Please close the front of the saddles on which a gantry runs, one left and one right. Sparks and dust fall there, and the cover must also tow the rail bellows.

Heights are from the floor, depths from the saddle plate's front edge, widths from its middle. The plate is 250 mm wide and lies between 485 and 509 mm; its front edge has M5 threads at ±80 mm, height 497 mm. Flat side covers stand on both flanks, up to 561 mm; where your part goes higher, they will be cut to follow it. The pedestal's cover begins 138 mm back, with its lower edge at 561.5 mm. The bellows' end strip lies against your front face and is held by two M4 screws at ±60 mm, height 548 mm. Nobody can hold a nut behind them. The bellows pull with up to 200 N. Eighty a year.

One folded sheet does both jobs: 2 mm DC01, laser-cut, with two bends and powder coated. It is 249 mm wide, which leaves 0.5 mm to each side cover.

The front face lies on the saddle's edge and runs from 485.5 to 561 mm. Two 5.5 mm holes take the M5 screws. For the bellows I press self-clinching M4 nuts into 5.4 mm holes, so the strip is screwed on from the front alone. They sit 13 mm under the upper bend, where the fold stiffens the sheet against the 200 N pull.

From the front the sheet runs back level, then rises at about 44° to 602 mm and ends just short of the pedestal's cover. The slope stands 40 mm higher than that cover's lower edge, so dirt rolls forward and not into the joint. The part is symmetrical and fits either saddle.

The model, in CadQuery:

```python
"""Front saddle cap. z is the height from the floor; y runs back from a line 18 mm behind the saddle plate's front edge."""

import cadquery as cq

SHEET = 2  # all covers; their inside bend radius is the same
CLEAR = {3: 3.4, 4: 4.5, 5: 5.5, 6: 6.6, 8: 9, 10: 11, 12: 13.5, 16: 17.5}
CLINCH_HOLE = 5.4  # takes an M4 self-clinching nut
Y_GUIDE_TOP = 55
BED_TOP = 430
LEDGE_T = 5
LEDGE_LOW = 421
Y_BELLOWS_HEIGHT = 114
Y_BELLOWS_LIP = 16
LIP_SCREWS = 120
SADDLE_W = 250
SADDLE_Y = (-18, 998)
SADDLE_T = 24
SADDLE_LOW = BED_TOP + Y_GUIDE_TOP
SADDLE_MID = SADDLE_LOW + SADDLE_T / 2
COVER_TOP = 561
COVER_GAP = 0.5
RAMP = ((75, COVER_TOP), (118, 602))
COVER_SCREWS = 160


def folded(points, width, t=SHEET):
    """A folded sheet, centred across x: one face runs through the (y, z) points, and the metal lies to its left."""
    corners = [cq.Vector(*p) for p in points]
    ways = [(b - a).normalized() for a, b in zip(corners, corners[1:])]
    lefts = [cq.Vector(-w.y, w.x) for w in (ways[0], *ways, ways[-1])]
    others = [p + (m + n) * (t / (1 + m.dot(n))) for p, m, n in zip(corners, lefts, lefts[1:])]
    sheet = (
        cq.Workplane("YZ", origin=(-width / 2, 0, 0))
        .polyline(corners + others[::-1])
        .close()
        .extrude(width)
    )
    for near, far, a, b in zip(corners[1:], others[1:], ways, ways[1:]):
        outside, inside = (near, far) if a.cross(b).z > 0 else (far, near)
        for p, radius in ((inside, t), (outside, 2 * t)):
            sheet = sheet.edges(cq.selectors.NearestToPointSelector((0, p.x, p.y))).fillet(radius)
    return sheet


COVER_Y = (SADDLE_Y[0] - SHEET, SADDLE_Y[1] + SHEET)
Y_BELLOWS_LOW = LEDGE_LOW + LEDGE_T
LIP_MID = Y_BELLOWS_LOW + Y_BELLOWS_HEIGHT + Y_BELLOWS_LIP / 2

cap = folded(
    [RAMP[1], RAMP[0], (COVER_Y[0], COVER_TOP), (COVER_Y[0], SADDLE_LOW + COVER_GAP)],
    SADDLE_W - 2 * COVER_GAP,
)
cap = (
    cap.copyWorkplane(cq.Workplane("XZ", origin=(0, COVER_Y[0], SADDLE_MID)))
    .rarray(COVER_SCREWS, 1, 2, 1)
    .hole(CLEAR[5], SHEET)
)
cap = (
    cap.copyWorkplane(cq.Workplane("XZ", origin=(0, COVER_Y[0], LIP_MID)))
    .rarray(LIP_SCREWS, 1, 2, 1)
    .hole(CLINCH_HOLE, SHEET)
)

result = cap
```
